- Closes the open frame of a small flyer's tailplane so that air can bear on it.
- Datum, in mm: the tail's hinge line and the centreline.
- Frame: half an ellipse, 42 wide, with its nose 2.6 behind the hinge line and a straight trailing edge at 24.7. The rim is 0.65 wide. A round pad of 0.8 radius, centred at 16 to one side and 10.9 aft, breaks the rim's outline.
- The covering is bonded under the frame with 5 µm adhesive film.
- The frame's middle is solid within 2.2 of the centreline as far as 8.9 aft. At the nose a solid web reaches ahead of the ellipse to 0.35 behind the hinge line, runs back to 4 and tapers out to 7 on each side.
- Hinge parts and two arms are glued to the underside of web and middle, within 1.8 of the centreline and as far as 8.6 aft. They need bare frame.
- The frame must not be cut or scorched when the covering is trimmed.
- Flight speeds are a few metres a second, indoors. 20 a year.

Air loads are tiny here, and mass at the end of a tail upsets the balance, so the covering should be as thin as can still be stretched. PET film of 2.5 µm over about 710 mm² weighs 2.5 mg; a common 25 µm film would weigh ten times that.

The shape follows the frame's outline, pad included, but stands 0.1 mm proud all round. The film is bonded on stretched and trimmed afterwards, and that margin keeps the laser off the frame.

The bare patch has to be different. Most of it lies inside the outline, where a later cut would run across the frame, so it is cut out before bonding. It takes off the whole nose as far as 3.5 mm behind the hinge line, with a tongue 4 mm wide that runs on to 8.7 mm. The tongue ends 0.2 mm inside the frame's solid middle on every side, so the film's edge is bonded there and the glued parts still meet bare laminate.

The model, in build123d:

```python
"""Tail membrane."""

from build123d import *

SHEET = 0.15  # panels, frames and ribs
MEMBRANE = 0.0025  # wing and tail covering
LAY_UP_D = 0.4
PROUD = 0.1  # of a covering beyond its frame, so that the laser keeps off the frame
NOSE = 27.9
TAIL_HALF, TAIL_CHORD, TAIL_NOSE = 21, 24.7, 2.6
ROCKER_HEEL = 8.6
PAD_HALF, PAD_END = 2.2, ROCKER_HEEL + 0.3
TAIL_BARE, STALK_PAD_R = (8, 3.5), 0.8  # half width and rear end of the bare nose; radius of the round pad, which is covered
TAIL_STALK_AT = (16, 10.9)


def patch(x0, x1, y0, y1, radius=0, mode=Mode.ADD):
    with Locations(((x0 + x1) / 2, (y0 + y1) / 2)):
        if radius:
            RectangleRounded(abs(x1 - x0), abs(y1 - y0), radius, mode=mode)
        else:
            Rectangle(abs(x1 - x0), abs(y1 - y0), mode=mode)


def window(x0, x1, y0, y1, radius=0):
    patch(x0, x1, y0, y1, radius, Mode.SUBTRACT)


def holes(points, diameter=LAY_UP_D, mode=Mode.SUBTRACT):
    with Locations(*points):
        Circle(diameter / 2, mode=mode)


def plate(sketch, thickness=SHEET):
    with BuildPart() as part:
        extrude(sketch.sketch, thickness / 2, dir=(0, 0, 1), both=True)
    return part.part


def covering(outline, bare):
    """The bare patch at its root is cut out before the frame is bonded on; the rest is trimmed afterwards, just outside the frame."""
    with BuildSketch() as sketch:
        add(outline)
        offset(amount=PROUD)
        add(bare, mode=Mode.SUBTRACT)
    return plate(sketch, MEMBRANE)


def half_oval(inset):
    with BuildSketch() as sketch:
        with Locations((0, TAIL_CHORD)):
            Ellipse(TAIL_HALF - inset, TAIL_CHORD - TAIL_NOSE - inset)
        window(-NOSE, NOSE, TAIL_CHORD - inset, 3 * TAIL_CHORD)
    return sketch.sketch


def tail_bare():
    with BuildSketch() as sketch:
        patch(-TAIL_BARE[0], TAIL_BARE[0], 0, TAIL_BARE[1])
        patch(-PAD_HALF + 0.2, PAD_HALF - 0.2, 0, PAD_END - 0.2)
    return sketch.sketch


with BuildSketch() as sketch:
    add(half_oval(0))
    holes([TAIL_STALK_AT], 2 * STALK_PAD_R, Mode.ADD)

result = covering(sketch.sketch, tail_bare())
```
